- The part closes one end of a permanent-magnet rotor, stops the magnets from creeping out, and gives metal to remove when the rotor is balanced.
- Shaft seat: 16.96 mm. The rotor stack, 0.34 kg with its magnets, sits on it too, with a 17 mm bore.
- Axial place at the front: 4 mm, between a 19 mm shaft collar and the rotor stack. At the rear a retaining ring follows, 21 mm across and 24 mm over its lugs.
- Magnets: between 12.5 and 15.2 mm from the axis. A glass band is wound over them after the part is on.
- The rotor passes through a 32 mm bore during assembly.
- Rotor: 0.73 kg, 6000 rpm, to be balanced to about G2.5 in two planes.
- It must not short-circuit the magnets' field.
- 2,400 a year.

Steel against the magnets' ends would short-circuit part of their field. Brass does not, and it is dense, so a small hole corrects a lot. C360 also turns and drills cleanly. The disc is bored and parted from bar, then faced.

G2.5 at 6000 rpm allows 0.73 kg x 4 µm = 2.9 g mm. A hole 3 mm across and 3 mm deep at the drill's tip takes out 0.144 g at 12.2 mm radius, or 1.8 g mm. There it clears the retaining ring, except at the lugs. The allowance is what may remain, half of it at each disc. The stack's play on its seat alone can put 0.34 kg 0.02 mm off the axis: 6.8 g mm, or 3.4 g mm at each disc, which two holes side by side cancel. Uneven magnets and glue add to that, and there is room for more holes beside them. So a few shallow holes are enough, and the 4 mm thickness leaves 1 mm under the drill's tip.

The outside is 29.5 mm. That covers most of each magnet's end but stays 0.45 mm below its outer face, clear of the band. The 17 mm bore slides on the seat with room for glue. Edges have 0.3 mm chamfers.

CAD program (CadQuery, mm):

```python
"""Balancing disc."""

import cadquery as cq

EDGE = 0.3
CORE_BORE = 17
DISC_D, DISC_T = 29.5, 4  # drilled as each rotor's balance needs; those holes are left out


def make_ring(outside, inside, height):
    return cq.Workplane("XY").circle(outside / 2).circle(inside / 2).extrude(height)


disc = make_ring(DISC_D, CORE_BORE, DISC_T).edges("%CIRCLE").chamfer(EDGE)

result = disc
```
